A suction fan's motor turns at 24,000 rpm on a plastic plate, and the thin space between them should be filled to damp the plate and stop stray air. All positions are from the motor's axis.

1. Motor base: 33 mm across, with a 9 mm pilot that passes through to the plate.
2. The base stands on three round pads of the plate, 5 mm across and 1 mm high, at a radius of 11 mm and at 0°, 120° and 240°. The motor must keep resting on these pads.
3. Three cooling holes of 2.5 mm in the plate, at the same radius and at 60°, 180° and 300°, must stay open.
4. It must stay in place on the plate while the motor is being fitted.
5. Quantity: 60,000 a year.

The space is 1 mm high, so a 1.5 mm sheet is squeezed by a third. Soft EVA foam does that with little force, and the motor still sits hard on its three pads, which keep it square. With an adhesive back it stays on the plate during assembly.

A flat piece with round holes is cut in one stroke of a steel-rule die.

The disc is 34 mm across, 0.5 mm beyond the motor's base all round. The middle hole is 10 mm for the 9 mm pilot. Three holes of 5.4 mm clear the pads, so no foam is trapped on a seating face. The three over the cooling holes are 4 mm, which leaves 0.75 mm all round before any foam covers the air's way. The pads allow less: a disc laid more than 0.2 mm off has foam on a seating face, so its holes are set over the pads before it is pressed down.

CAD program (build123d, mm):

```python
"""Fan gasket."""

from build123d import *

FAN_MOTOR_D, FAN_MOTOR_PCD, FAN_MOTOR_PILOT, COOLING_D = 33, 22, 9, 2.5
CUT = Mode.SUBTRACT

with BuildPart() as gasket:
    with BuildSketch():
        Circle(FAN_MOTOR_D / 2 + 0.5)
        Circle(FAN_MOTOR_PILOT / 2 + 0.5, mode=CUT)
        with PolarLocations(FAN_MOTOR_PCD / 2, 3):
            Circle(2.7, mode=CUT)
        with PolarLocations(FAN_MOTOR_PCD / 2, 3, 60):
            Circle(COOLING_D / 2 + 0.75, mode=CUT)
    extrude(amount=1.5)

result = gasket.part
```
